This plate closes the underside of a microscope's base and carries the lamp board and feet. Millimetres from the optical axis: x right, y back.
- Opening: front arc through (0, -94) to (±97, -26), straight sides to (±94, 184), rear arc through (0, 210), corners of 18 radius. The plate lies flush with the rim.
- Posts in the base back it: three tapped M3 at (0, -62) and (±68, 130), four over the feet at (±60, -40) and (±72, 174). Their length can suit the plate.
- Feet: stuck on, 3 high; together they carry the instrument's 5.3 kg, or 52 N.
- Lamp board: two press-in standoffs, 4.2 across, at (±33, 0).
- A drain shaft, 23 x 15.2, centred at (-50.1, 0), comes through to the bench.
- The instrument must stand on a 10 degree slope, so weight down here is welcome.
- 2,500 a year.

Weight is welcome at this level, so the plate is steel: about 517 cm2 x 0.121 cm x 7.85 g/cm3 = 490 g, just above the bench. In aluminium it would be a third of that.

It is a flat blank of galvanised DX51D, laser-cut, because 2,500 a year doesn't repay a press tool of this size. The zinc protects its faces from spills that run down the drain. A thickness of 1.21 mm is enough, since each foot has a post straight above it and the plate is squeezed there, not bent.

The outline follows the opening with up to 1 mm of clearance, and 1.4 mm at the rear corners. The drain hole is 24.2 x 16.4 mm, 0.6 mm clear of the shaft all round. Three 3.4 mm holes take the M3 screws, whose 2.4 mm heads stay 0.6 mm off the bench on 3 mm feet. Two 4.2 mm holes take the standoffs.

CAD program (CadQuery, mm):

```python
"""Floor plate."""

from math import sqrt
import cadquery as cq

FLOOR_T = 1.21
FLOOR_SCREWS = [(0, -62), (68, 130), (-68, 130)]
LAMP_POSTS = [(33, 0), (-33, 0)]
DRAIN = (-60, -40.2, -6, 6)


def base_plan(nose, half, back):
    corner = nose + half + 6 - sqrt((half + 6) ** 2 - half**2)
    return (
        cq.Workplane("XY")
        .moveTo(-half, corner)
        .threePointArc((0, nose), (half, corner))
        .lineTo(half - 3, back - 26)
        .threePointArc((0, back), (3 - half, back - 26))
        .close()
    )


def drain(wall):
    x0, x1, y0, y1 = DRAIN
    return (
        cq.Workplane("XY")
        .center((x0 + x1) / 2, (y0 + y1) / 2)
        .rect(x1 - x0 + 2 * wall, y1 - y0 + 2 * wall)
        .extrude(FLOOR_T)
        .edges("|Z")
        .fillet(1 + wall)
    )


plate = base_plan(-93, 96, 209).extrude(FLOOR_T).edges("|Z").fillet(18)
plate = plate.faces(">Z").workplane(origin=(0, 0, 0)).pushPoints(FLOOR_SCREWS).hole(2 * 1.7)
plate = plate.faces(">Z").workplane(origin=(0, 0, 0)).pushPoints(LAMP_POSTS).hole(2 * 2.1)
plate = plate.cut(drain(2.2))

result = plate
```
